Closes one side of a robot's elbow, and is the pivot of a levelling link outside it. Datum: arm's mid-plane, heights along the elbow axis, mm.

- Elbow shaft: 70 pilot, z 123 to 180, with an M20 thread in its end. The shaft, a shim ring and this part must be clamped solid.
- Bearing cone, bore 80: back at z 124, to be held.
- Lip seal on 90 diameter, z 127 to 139.
- Aluminium fork leg: bore 90, z 146 to 200; six M10 threads on a 118 circle. The gap to its face is measured and shimmed, 0.91 nominal.
- Link: two 32012 bearings, bore 60, backs at z 242 and 358; seal on 70 diameter, z 229 to 239; lock nut M60 × 2, 14 high.
- A rod pulls the link at z 395 with +11.4 to −4.5 kN, every cycle.
- 400 a year.

Fatigue at the root of the link's stub decides the steel. The rod pulls 153 mm beyond the shoulder at z 242, so 11.4 kN makes 1.74 kNm. In a 60 mm stub with a 22 mm hole that is about 84 MPa one way, and 33 the other. The amplitude of 58 grows to about 135 in the fillet of 1.5 mm. 42CrMo4 endures about 330.

A socket of 70 mm takes the shaft's pilot with 3 mm left at its end, so the faces at z 124 meet first. An M20 screw runs through the whole journal, with its head sunk in the stub's end, and clamps the stack. The fork's screws then carry none of that force.

A flange of 144 mm takes the six M10 screws, with sunk heads. It stands 0.91 mm off the leg, for the shim.

The part is round throughout. It is turned from bar, and the seats for bearings, seals and fork are ground. Where a seal slides on, the edge slopes at 30°.

The part in build123d (millimetres):

```python
"""Link journal."""

import math
from collections import namedtuple
from build123d import *

Holes = namedtuple("Holes", "places d depth thread head reamed fine", defaults=(0, None, False, 0))
PITCH = {3: 0.5, 4: 0.7, 5: 0.8, 6: 1, 8: 1.25, 10: 1.5, 12: 1.75, 16: 2, 20: 2.5, 24: 3}
CLEAR = {3: 3.4, 4: 4.5, 5: 5.5, 6: 6.6, 8: 9, 10: 11, 12: 13.5, 16: 17.5, 20: 22, 24: 26}


def polar(r, angle):
    return r * math.cos(math.radians(angle)), r * math.sin(math.radians(angle))


def circle(count, d, start=0):
    return [polar(d / 2, start + 360 * k / count) for k in range(count)]


def on(face, spots):
    return [face * Pos(*spot) for spot in spots]


def pitch_of(holes):
    return holes.fine or PITCH[holes.d]


def ramp(d, length):
    """Where a seal's lead-in starts: wider than a bore, or, with a negative length, narrower than a shaft."""
    return round(d + 2 * length * math.tan(math.radians(SEAL_RAMP)), 2)


def passing(places, d, depth, head=None):
    return Holes(places, CLEAR[d], depth, head=head)


LEAD_IN = 0.6
SLIP = 0.06
SEAL_RAMP = 30
LIP_LEAD = 2
PIVOT_BORE = 40
JOURNAL_D = 50
ELBOW_FORK_OUT = 200
ELBOW_BACK = 124
ELBOW_JOURNAL = 90
ELBOW_SCREWS = circle(6, 118, 30)
LINK_BORE = 60
LINK_BACK = 58
LINK_COLLAR = 70
LINK_FILLET = 1.5
LINK_HUB_Z = 300
NUT_THREAD = 12
NUT_PITCH = 1.5
JOURNAL_TOP = 217
LINK_THREAD = 15
LINK_PITCH = 2
TIGHT_SEAT = 0.01


def relief(d, pitch):
    return d - 1.6 * pitch


def threaded_end(shoulder, nut, collar=JOURNAL_D, d=PIVOT_BORE, pitch=NUT_PITCH, length=NUT_THREAD):
    return [(collar, shoulder), (d + TIGHT_SEAT, shoulder), (d + TIGHT_SEAT, nut - 4), (relief(d, pitch), nut - 4), (relief(d, pitch), nut), (d, nut),
            (d, nut + length), (0, nut + length)]


ELBOW_PILOT = 70
ELBOW_TIP = 180
ELBOW_FLANGE, FLANGE_SHIM, ELBOW_TIE, ELBOW_TIE_SEAT, ELBOW_TIE_HEAD = 144, 0.91, 20, 345, 33


def elbow_end(face):
    d = ELBOW_JOURNAL - SLIP / 2
    return [(ramp(d, -LIP_LEAD), ELBOW_BACK), (d, ELBOW_BACK + LIP_LEAD), (d, face), (ELBOW_FLANGE, face), (ELBOW_FLANGE, JOURNAL_TOP)]


LINK_SHOULDER, LINK_NUT_Z = LINK_HUB_Z - LINK_BACK, LINK_HUB_Z + LINK_BACK
LINK_JOURNAL = [(CLEAR[ELBOW_TIE], ELBOW_TIP + 3), (ELBOW_PILOT, ELBOW_TIP + 3), (ELBOW_PILOT, ELBOW_BACK), *elbow_end(ELBOW_FORK_OUT + FLANGE_SHIM), (84, JOURNAL_TOP), (LINK_COLLAR, 227),
                (LINK_COLLAR, LINK_SHOULDER - LIP_LEAD), *threaded_end(LINK_SHOULDER, LINK_NUT_Z, ramp(LINK_COLLAR, -LIP_LEAD), LINK_BORE, LINK_PITCH, LINK_THREAD)[:-1],
                (ELBOW_TIE_HEAD, LINK_NUT_Z + LINK_THREAD), (ELBOW_TIE_HEAD, ELBOW_TIE_SEAT), (CLEAR[ELBOW_TIE], ELBOW_TIE_SEAT)]
JOURNAL_HOLES = [passing(on(Pos(0, 0, JOURNAL_TOP), ELBOW_SCREWS), 10, JOURNAL_TOP - ELBOW_FORK_OUT, head=(18, 11))]


def broken(profile, edge):
    """A profile as (radius, z), with its outside corners chamfered."""
    points = [Vector(d / 2, z) for d, z in profile]
    sense = sum(a.cross(b).Z for a, b in zip(points, points[1:] + points[:1]))
    out = []
    for a, p, b in zip(points[-1:] + points, points, points[1:] + points[:1]):
        come, go = (p - a).normalized(), (b - p).normalized()
        sharp = edge and p.X > 0 and come.cross(go).Z * math.copysign(1, sense) > 0.9 and min((p - a).length, (b - p).length) > 2 * edge
        out += [p - come * edge, p + go * edge] if sharp else [p]
    return [(p.X, p.Y) for p in out]


def turned(profile, edge=0, mode=Mode.ADD):
    with BuildSketch(Plane.XZ) as half:
        Polygon(*broken(profile, edge), align=None)
    revolve(half.sketch.faces(), Axis.Z, mode=mode)


def spun(profile, edge=0):
    with BuildPart() as piece:
        turned(profile, edge)
    return piece.part


def drill(*patterns):
    """Threads are drawn at their major diameter, with the tap drill's hole under them."""
    for holes in patterns:
        steps = [holes.head] if holes.head else []
        steps += [(holes.d, holes.thread), (round(holes.d - pitch_of(holes), 1), holes.depth)] if 0 < holes.thread < holes.depth else [(holes.d, holes.depth)]
        tool = spun(stepped(steps))
        add([place * tool for place in holes.places], mode=Mode.SUBTRACT)


def stepped(steps, lead=0):
    tops = [lead] + [depth for _, depth in steps]
    walls = [point for (d, depth), top in zip(steps, tops) for point in ((d, -top), (d, -depth))]
    return [(0, 0), *([(steps[0][0] + 2 * lead, 0)] if lead else []), *walls, (0, -tops[-1])]


with BuildPart() as journal:
    turned(LINK_JOURNAL, LEAD_IN)
    shoulder = journal.edges().filter_by(GeomType.CIRCLE).filter_by_position(Axis.Z, LINK_SHOULDER - 0.1, LINK_SHOULDER + 0.1)
    fillet(shoulder.sort_by(SortBy.RADIUS)[0], LINK_FILLET)
    drill(*JOURNAL_HOLES)

result = journal.part
```
